- Carries a piston's thrust to two levers. Datum: the piston's front face; forward is positive, piston in its rear position.
- Piston: 3 mm pilot bore 2.3 mm deep, then M2.5 thread from 2.9 to 7.8 mm deep.
- Plain bearing: hard-anodised hole of 3.975 mm, from 2.0 to 5.8 mm.
- A hardened pin, 2 x 6 mm, must be held crosswise at 10.6 mm.
- Two lever arms, each 4 mm wide, straddle that pin. They lie from 1.1 to 3 mm above and below the rod's axis, and tilt up to 9°.
- Stroke 2 mm forward; a fixed wall stands at 16 mm.
- 46 N of thrust, 180 cycles a minute, greased, no seal.
- 10,000 a year.

303 stainless turns well and resists rust, so the rod is turned, then milled and ground where it matters. Pilot and shank are ground in one holding to keep them in line: 2.98 mm for the piston's bore, and 3.93 mm for 0.045 mm of play in the bearing.

The front is milled to a tongue 2 mm thick, which leaves 0.1 mm to the lever arm on each side. It is 5.2 mm long and starts 7.6 mm from the shoulder. The full shank therefore fills the bearing throughout the stroke, and the flats reach 3 mm behind the pin to clear the arms.

The pin's hole is 1.98 mm for a press fit. Thrust loads it with 46 / (2 x 2) = 11.5 MPa, which is little. The tip ends at 12.8 mm, still 1.2 mm short of the wall when the rod is forward. The M2.5 stud reaches 7 mm back, with an undercut behind its thread.

The model, in CadQuery:

```python
"""Rod. Along Z from its shoulder; the tongue's flats look along X."""

import cadquery as cq

MOUTH = 0.2  # countersink round a tapped or reamed hole
LEAD_IN = 0.3  # where a pin, rod or roller goes in
PRESS = 0.02  # holes for pressed pins are this much under size
RECESS_DEPTH = 1.5
STROKE = 2
BORE_END = 24.4
ROD_HOLE = 4  # a plain coated bearing; the spring's chamber is vented and needs no seal
RING_WIRE = 0.8
CAP_FLANGE_T = 0.8
CAP_SPIGOT_L = 3.3
CAP_POCKET_DEPTH = 3.5
CAP_FLANGE_X = RECESS_DEPTH + RING_WIRE
CAP_SPIGOT_X = CAP_FLANGE_X + CAP_FLANGE_T
CAP_END_X = CAP_SPIGOT_X + CAP_SPIGOT_L
BUMPER_T = 1
BUMPER_NOSE_L = 3
PISTON_X = CAP_END_X - CAP_POCKET_DEPTH + BUMPER_NOSE_L + BUMPER_T
PISTON_L = BORE_END - STROKE - PISTON_X
PILOT_D, PILOT_L, PILOT_PLAY = 3, 2, 0.02  # centres the rod in the piston's neck
STUD_THREAD = 2.5
STUD_L = 7
STUD_RELIEF_D, RELIEF_W = 1.9, 1.2  # undercut behind a thread
PIVOT_X = 34
ROD_PLAY, ROD_NOSE, TONGUE_T, TONGUE_L = 0.07, 2.2, 2, 5.2  # 0.045 of play in the coated bearing
ROD_D = ROD_HOLE - ROD_PLAY
CENTRE_PIN_D = 2
CENTRE_PIN_X = PIVOT_X - STROKE / 2
ROD_X = PISTON_X + PISTON_L
ROD_L = CENTRE_PIN_X + ROD_NOSE - ROD_X
SIDES = (1, -1)

pilot_r = (PILOT_D - PILOT_PLAY) / 2
outline = [
    (0, -STUD_L),
    (STUD_THREAD / 2 - LEAD_IN, -STUD_L),
    (STUD_THREAD / 2, -STUD_L + LEAD_IN),
    (STUD_THREAD / 2, -PILOT_L - RELIEF_W),
    (STUD_RELIEF_D / 2, -PILOT_L - RELIEF_W),
    (STUD_RELIEF_D / 2, -PILOT_L),
    (pilot_r - LEAD_IN, -PILOT_L),
    (pilot_r, -PILOT_L + LEAD_IN),
    (pilot_r, 0),
    (ROD_D / 2, 0),
    (ROD_D / 2, ROD_L - LEAD_IN),
    (ROD_D / 2 - LEAD_IN, ROD_L),
    (0, ROD_L),
]
rod = cq.Workplane("XZ").polyline(outline).close().revolve(360, (0, 0), (0, 1))

# flats of the tongue
rod = (
    rod.copyWorkplane(cq.Workplane("XY", origin=(0, 0, ROD_L)))
    .pushPoints([(a * (TONGUE_T + ROD_D) / 2, 0) for a in SIDES])
    .rect(ROD_D, ROD_D)
    .cutBlind(-TONGUE_L)
)

# pin hole, countersunk on one side
pin_hole_d = CENTRE_PIN_D - PRESS
rod = (
    rod.copyWorkplane(cq.Workplane("YZ", origin=(TONGUE_T / 2, 0, 0)))
    .pushPoints([(0, ROD_L - ROD_NOSE)])
    .cskHole(pin_hole_d, pin_hole_d + 2 * MOUTH, 90)
)

result = rod
```
